Two hand knobs keep a granulator shut, one for the hopper above and one for the screen cradle below. Design the block on the chamber's front that receives both screws.

The front is an iron face leaning back 24° from upright. It turns upright 4.5 mm above rotor height. Datum is the point at rotor height on the leaning plane, carried on down, on the machine's centreline; the iron there lies 2 mm behind it. The hopper's screw comes straight down, 27 mm behind the datum, and its tip ends 112.5 mm above. The cradle's screw comes up parallel to the face, 14.5 mm out from it, and ends 19.5 mm past the datum. Both are M10 × 0.75 and need 26 turns to come free, while the rotor runs down.

Keeper nuts on the screws need the space above 137 mm and below the datum. A switch begins 32 mm to the right. The hopper hinges 330 mm behind and 177.5 mm above the datum.

A knob tightened to 6 N m pulls about 6/(0.2 × 0.010) = 3 kN. One block per machine, 300 a year.

Both screws pull on one leaning face, so one length of 40 mm square S235 bar takes both threads. It is about 150 mm long. The top is sawn at 24° to lie level, square to the hopper's screw.

The upper screw sets the bar's size. At the top its axis is 31 mm out from the face, which leaves 9.8 mm to the front edge. With a 35 mm bar only 4.3 mm would be left, and the 12 mm lead-in would break out.

Each tapping hole is 23 mm deep, for 26 × 0.75 = 19.5 mm of screw. The upper one starts below a lead-in 5 mm deep. When the screw comes free its tip is still 4.7 mm inside. The hopper's arc moves it 4.7 × 45/303 = 0.7 mm sideways on the way out, and the lead-in gives 1 mm.

Two counterbored M8 holes, 62 mm apart, hold the block to the face. They stand 16 mm to one side of the knob threads.

The part in OpenSCAD (millimetres):

```openscad
// Lock block. x runs to the right, y up along the leaning face, z out from it.
// The origin lies 8 mm to the left of the datum.
// AXIS_Z (the rotor's) and LOCK_BLOCK_TOP are heights above the floor.

$fn = 96;
eps = 0.01;

CLEAR = 9;  // for M8
COUNTERBORE = 14.5;
AXIS_Z = 557;
LEAN = 24;  // of the front, above the axis
LOCK_BLOCK = 40;
LOCK_BLOCK_X = -8;
LOCK_BLOCK_TOP = 694;
LOCK_BLOCK_SINK = 9;
LOCK_BLOCK_L = (LOCK_BLOCK_TOP - AXIS_Z) / cos(LEAN);
LOWER_STUD_OUT = 14.5;
UPPER_STUD_Y = 27;
STUD_D = 10;
STUD_TAP = 23;
STUD_LEAD_D = 12;  // the upper thread begins below a lead-in
STUD_LEAD = 5;

module bar() {  // square bar, its top sawn level
    rotate([90, 0, 90])
        linear_extrude(LOCK_BLOCK, center = true)
            polygon([
                [0, 0],
                [LOCK_BLOCK_L, 0],
                [LOCK_BLOCK_L - LOCK_BLOCK * tan(LEAN), LOCK_BLOCK],
                [0, LOCK_BLOCK]
            ]);
}

// The upper thread begins at z = 0, with the cone of the lead-in's drill around it.
module upper_stud_hole() {
    rotate_extrude()
        polygon([
            [0, -STUD_TAP],
            [STUD_D / 2, -STUD_TAP],
            [STUD_D / 2, -(STUD_LEAD_D - STUD_D) / 2 / tan(59)],
            [STUD_LEAD_D / 2, 0],
            [STUD_LEAD_D / 2, STUD_LEAD + eps],
            [0, STUD_LEAD + eps]
        ]);
}

// The screw's head sits at z = 0.
module screw_hole() {
    translate([0, 0, -LOCK_BLOCK])
        cylinder(d = CLEAR, h = LOCK_BLOCK + eps);
    cylinder(d = COUNTERBORE, h = LOCK_BLOCK);
}

difference() {
    bar();

    // studs
    translate([-LOCK_BLOCK_X, 0, 0])
        rotate([LEAN - 90, 0, 0])
            translate([0, UPPER_STUD_Y, LOCK_BLOCK_TOP - STUD_LEAD - AXIS_Z])
                upper_stud_hole();
    translate([-LOCK_BLOCK_X, -eps, LOWER_STUD_OUT])
        rotate([-90, 0, 0])
            cylinder(d = STUD_D, h = STUD_TAP + eps);

    // screws
    for (along = [34, 96])
        translate([LOCK_BLOCK_X, along, LOCK_BLOCK - LOCK_BLOCK_SINK])
            screw_hole();
}
```
